In a robot's wrist a short shaft drives a mitre gear and runs inside a second, hollow one. Counted back from the point where the gears' axes cross, the mitre gear has its front at 18 and its back at 34, with a 20 bore, a 5 mm keyway and a shim pack of about 0.5 behind it. A thrust bearing, 20 by 35, fills 38 to 42, and needle bearings without inner rings, for a 20 shaft, lie at 42.5 to 58.5 and 108 to 124. A coupling with a 19 bore and four inward keys, 5 wide and 1.5 high, slides on from the rear up to 150.6 and covers 25 mm; its front 4 mm are opened to 20.5, keys and all. The shaft passes 26 N m at peak and turns at 2,280 rpm in grease, the gear must come off for shimming, and 400 are made a year.

The needles run straight on this shaft, so its surface is their raceway. That settles the material: 16MnCr5, turned, case hardened and ground to 20.

A collar 32 across fills the 3.5 mm between shims and thrust bearing, and passes the gear's thrust on. In front of it are a keyway and an M8 thread in the end, so the gear can be clamped and taken off again. At 26 N m the key alone would see about 190 MPa on its 7 mm of straight flank. The screw's clamping friction takes nearly half of that, some 12 N m: its washer, 2 thick, spans the gear's 20 bore and dishes at about 10 kN, however hard the screw is tightened. The key is left with 14 N m, or about 100 MPa, which C45 bears.

At the rear the shaft drops to 19, with four milled slots 5 wide and 2 deep. The smaller end passes through the needles without touching them, and a 1 mm ramp leads them up to 20. The coupling's keys touch the slots over 21 by 1.5 mm, which bear about 24 MPa at peak.

The model, in CadQuery:

```python
"""Twist spindle. The gears' axes cross at the origin, and the shaft runs back from there along -z."""

import math
import cadquery as cq

SHIM = 0.5  # a pack of shim rings as drawn; it is picked from 0.1 to 1 in steps of 0.05
PLAY = 0.1  # the shaft's end play, in front of the coupling

DRILL_POINT = 140
M8_PITCH, M8_CORE = 1.25, 6.8

SLOTS = 4
SPLINE_L = 25
SPLINE_RAMP = 1

MITRE_MODULE = 2
MITRE_TEETH, MITRE_FACE, MITRE_BACK = 22, 8, 34
MITRE_WASHER_T = 2


def mitre_front(teeth, face):
    """From the apex to the gear's front face."""
    cone = MITRE_MODULE * teeth / math.sqrt(2)
    return (1 - face / cone) * (cone + 1.6 * MITRE_MODULE) / math.sqrt(2)


MITRE_END = 18.5  # from the apex to the end of a twist mitre's shaft, which lies short of the gear's face
MITRE_BOLT_D, MITRE_BOLT_L = 8, 16
MITRE_BOLT_GRIP = MITRE_END - mitre_front(MITRE_TEETH, MITRE_FACE) + MITRE_WASHER_T
THRUST_T = 4
NECK_BEARINGS = (-74, -124)
SPINDLE_NOSE = -42
SPLINE_D, SPLINE_WIDE, SPLINE_DEEP = 19, 5, 2
END_WASHER_T = 1.5
SPINDLE_TAIL = NECK_BEARINGS[1] - SPLINE_L
TWIST_STEP = SPINDLE_TAIL - END_WASHER_T - PLAY
TWIST_TAIL = TWIST_STEP - SPLINE_L
TWIST_COLLAR = -MITRE_BACK - SHIM
COLLAR_BACK = SPINDLE_NOSE + THRUST_T

# (radius, z)
TWIST_SPINDLE = [
    (0, TWIST_TAIL),
    (SPLINE_D / 2 - 0.5, TWIST_TAIL),
    (SPLINE_D / 2, TWIST_TAIL + 0.5),
    (SPLINE_D / 2, TWIST_STEP - SPLINE_RAMP),
    (10, TWIST_STEP),
    (10, COLLAR_BACK),
    (15.7, COLLAR_BACK),
    (16, COLLAR_BACK + 0.3),
    (16, TWIST_COLLAR - 0.3),
    (15.7, TWIST_COLLAR),
    (10, TWIST_COLLAR),
    (10, -MITRE_END - 0.5),
    (9.5, -MITRE_END),
    (0, -MITRE_END),
]
spindle = (
    cq.Workplane(cq.Plane(origin=(0, 0, 0), xDir=(-1, 0, 0), normal=(0, 1, 0)))
    .polyline(TWIST_SPINDLE)
    .close()
    .revolve(360, (0, 0, 0), (0, 1, 0))
)

# The mitre's keyway
keyway = cq.Workplane("YZ", origin=(11, 0, -26)).slot2D(12, 5, 90).extrude(-4)

# The slots of the spline, open at the tail
middle = TWIST_TAIL + (SPLINE_L - SPLINE_WIDE) / 2
slot = (
    cq.Workplane("YZ", origin=(SPLINE_D / 2 + 1, 0, middle))
    .slot2D(SPLINE_L + SPLINE_WIDE, SPLINE_WIDE, 90)
    .extrude(-(SPLINE_DEEP + 1))
)
slots = cq.Workplane("XY").newObject(
    [slot.rotate((0, 0, 0), (0, 0, 1), 360 * k / SLOTS).val() for k in range(SLOTS)]
)

# The tapped hole for the mitre's bolt
thread = math.ceil(MITRE_BOLT_L - MITRE_BOLT_GRIP + 1.5 * M8_PITCH)
deep = thread + math.ceil(2 * M8_PITCH)
tip = M8_CORE / 2 / math.tan(math.radians(DRILL_POINT / 2))
bolt_hole = (
    cq.Workplane("XZ", origin=(0, 0, -MITRE_END))
    .polyline([
        (0, -deep - tip),
        (M8_CORE / 2, -deep),
        (M8_CORE / 2, -thread),
        (MITRE_BOLT_D / 2, -thread),
        (MITRE_BOLT_D / 2, 2),
        (0, 2),
    ])
    .close()
    .revolve(360, (0, 0, 0), (0, 1, 0))
)

result = spindle.cut(slots).cut(keyway).cut(bolt_hole)
```
